Two tension springs return a stage's carriage, and this plate closes the carriage's end and anchors them. The yearly need is 900.

Heights count from the stage's underside, widths from its middle. Each spring is 5.3 mm across with its axis at ±7.85, height 10.4, and pulls inward with up to 27 N. It ends in a full loop of 0.8 mm wire, whose outermost point lies 5.1 mm from the carriage's end face. A loose steel pin, 2 x 8 mm, goes through the loop. The fitter pins the springs while they are slack.

M2.5 threads in the carriage stand at ±27.6, heights 9.3 and 15.1. Its lip overhangs by 5.1 mm at height 18, and the fixed base lies at 5.8. At the end of travel, rail ends and ball cages between 13.6 and 18.5 mm from the middle can come 3.7 mm past the carriage's end face, up to height 13.1. The rails' steps, from 10.8 to 13.6, must be stopped by this plate.

The springs pull inward, so the pins need only a seat to rest on, and the spring force keeps them there without a screw or glue.

Each spring passes through a notch 5.7 mm wide, open at the bottom, which leaves 0.2 mm each side. A cross seat 2.1 mm wide is milled 2.8 mm deep from the outer face. That is pin plus wire, 2.0 + 0.8, so the loop ends level with the face. The 8 mm pin bears on 1.15 mm of metal at each side of the notch, with 2.3 mm of plate beneath it.

The plate is 6061-T6, milled and black anodised, 60.8 x 11.55 x 5.1 mm, and fits under the lip. Two pockets in the inner face, 6.4 mm wide and 3.8 deep, take the rail ends and cages. The solid face beside them meets the rails' steps. The four M2.5 heads are sunk 2.7 mm.

The model, in OpenSCAD:

```openscad
// Spring plate.

$fn = 96;
eps = 0.01;

CLEAR = 2.9;  // M2.5
CBORE = 4.8;  // M2.5
CAR_W = 60.8;
LIP = 18.0;
END_T = 5.1;
END_LOW = 6.4;
END_H = LIP - 0.05 - END_LOW;
END_SCREWS = [for (y = [-27.6, 27.6], z = [9.3, 15.1]) [y, z]];
END_SINK = 2.7;
HORN_Y = 13.6;  // outboard of this the inner rails run on into the end plates
HORN_R = 0.5;
// in the end plates; their floors keep every ball on the outer rail
RECESS_W = 6.4;
RECESS_DEEP = 3.8;
RECESS_TOP = 14.2;
RECESS_R = 2.1;
RECESS_Y = HORN_Y - HORN_R + RECESS_W / 2;
SPRING_Y = 7.85;
SPRING_Z = 10.4;
SPRING_WIRE = 0.8;
ANCHOR_D = 2.0;
ANCHOR_SINK = ANCHOR_D + SPRING_WIRE;
NOTCH_W = 5.7;
SEAT_L = 7.2;
SEAT_W = 2.1;

// Holes of one size, from their mouths on z = 0 down.
module drill(mouths, d, depth) {
    for (mouth = mouths)
        translate([mouth[0], mouth[1], -depth])
            cylinder(d = d, h = depth + eps);
}

module rounded_rectangle(w, h, r) {
    offset(r = r)
        square([w - 2 * r, h - 2 * r], center = true);
}

// A slot along x; l is the distance between the centres of its ends.
module slot(l, w) {
    hull()
        for (side = [-1, 1])
            translate([side * l / 2, 0])
                circle(d = w);
}

// An end plate with its outer face on z = 0; x runs across the stage and y is the height in it.
module end_plate_blank(recesses) {
    difference() {
        translate([-CAR_W / 2, END_LOW, -END_T])
            cube([CAR_W, END_H, END_T]);
        drill(END_SCREWS, CLEAR, END_T + eps);
        drill(END_SCREWS, CBORE, END_SINK);
        for (y = recesses, side = [-1, 1])
            translate([side * y, END_LOW, -END_T - eps])
                linear_extrude(RECESS_DEEP + eps)
                    rounded_rectangle(RECESS_W, 2 * (RECESS_TOP - END_LOW), RECESS_R);
    }
}

difference() {
    end_plate_blank([RECESS_Y]);
    for (y = [-SPRING_Y, SPRING_Y]) {
        translate([y, SPRING_Z - NOTCH_W / 2, -END_T - eps])
            linear_extrude(END_T + 2 * eps)
                rotate(90)
                    slot(NOTCH_W, NOTCH_W);
        translate([y, SPRING_Z, -ANCHOR_SINK])
            linear_extrude(ANCHOR_SINK + eps)
                slot(SEAT_L, SEAT_W);
    }
}
```
